- Job: swing the lid of a small test socket open by itself, from shut to a stop at 104°.
- The lid set weighs under 4 g, with its centre at most 14 mm from the hinge axis.
- It sits on a 1.2 mm hinge pin, between two lid knuckles 6.0 mm apart. Free radius round the axis: 1.8 mm.
- Angles are measured from the horizontal toward the lid's front, with the lid shut.
- On the lid: a ledge running at 31° upward, 1.35 mm off the axis, from 2.6 to 4.2 mm out, where the lid's rear wall begins.
- On the base: a seat running at 60° downward, 1.35 mm off the axis, up to 3.8 mm out, in a slot 1.1 mm wide beside the left knuckle, seen from the lid's front.
- 4,000 openings, oven at up to 150 °C, one needed per socket, 20,000 a year.

The lid's weight asks for at most 0.04 N × 14 mm, about 0.6 N·mm. A torsion coil round the pin supplies this in the space between the knuckles.

I choose 0.4 mm wire of stainless spring steel 301, coiled and bent in one machine. About ten turns at 2.3 mm mean diameter give 3.4 N·mm per radian. The spring is relaxed at the open stop, so shutting winds it by 104° and stores 6 N·mm. That leaves plenty for friction. Bending stress is 32 × 6.1 / (π × 0.4³), about 970 MPa, which spring-hard wire carries.

Closing winds the coil tighter. Its bore shrinks from 1.9 to about 1.84 mm and stays free of the 1.2 mm pin. The coil is 5.2 mm long over the wire, which fits the 6.0 mm between the knuckles, and has small gaps between turns, so it has room to gain part of a turn. Both legs are straight and 3.4 mm long. The base's leg lies along most of its seat; the lid's leg overlaps its ledge by 0.8 mm, two wire widths, and ends short of the lid's wall.

CAD program (build123d, mm):

```python
"""Hinge spring, relaxed, as it is with the lid open.

x runs along the hinge pin, y toward the front of the shut lid, z up.
The hinge axis lies at y = -9.9, z = -1.8, not at the origin.
"""

from math import cos, radians, sin
from build123d import *

HINGE = (-9.9, -1.8)
OPEN = 104
COIL_WIRE, COIL_R, COIL_PITCH, COILS = 0.4, 1.15, 0.48, 10
LID_LEG, LID_LEG_ANGLE = 3.4, 31
BASE_LEG, BASE_LEG_ANGLE = 3.4, -60
WRAP = 360 * COILS + 180 + BASE_LEG_ANGLE - LID_LEG_ANGLE - OPEN
COIL_L = COIL_PITCH * WRAP / 360


def from_hinge(angle, along, aside):
    """The point that lies `along` from the hinge in a direction, and `aside` to the left of it."""
    c, s = cos(radians(angle)), sin(radians(angle))
    return HINGE[0] + along * c - aside * s, HINGE[1] + along * s + aside * c


def hinge_spring_points():
    """Tip and root of the base's leg, and tip of the lid's leg, with the lid open."""
    return ([Vector(COIL_L / 2, *from_hinge(BASE_LEG_ANGLE, along, -COIL_R)) for along in (BASE_LEG, 0)]
            + [Vector(-COIL_L / 2, *from_hinge(LID_LEG_ANGLE + OPEN, LID_LEG, COIL_R))])


centre, root = Vector(COIL_L / 2, *HINGE), hinge_spring_points()[1]
coil = Plane(centre, x_dir=root - centre, z_dir=(-1, 0, 0)) * Helix(COIL_PITCH, COIL_L, COIL_R)
with BuildPart() as spring:
    with BuildLine() as path:
        leg = Line(coil @ 0 - (coil % 0) * BASE_LEG, coil @ 0)
        add(coil)
        Line(coil @ 1, coil @ 1 + (coil % 1) * LID_LEG)
    with BuildSketch(Plane(leg @ 0, z_dir=leg % 0)):
        Circle(COIL_WIRE / 2)
    sweep(path=path.wire())

result = spring.part
```
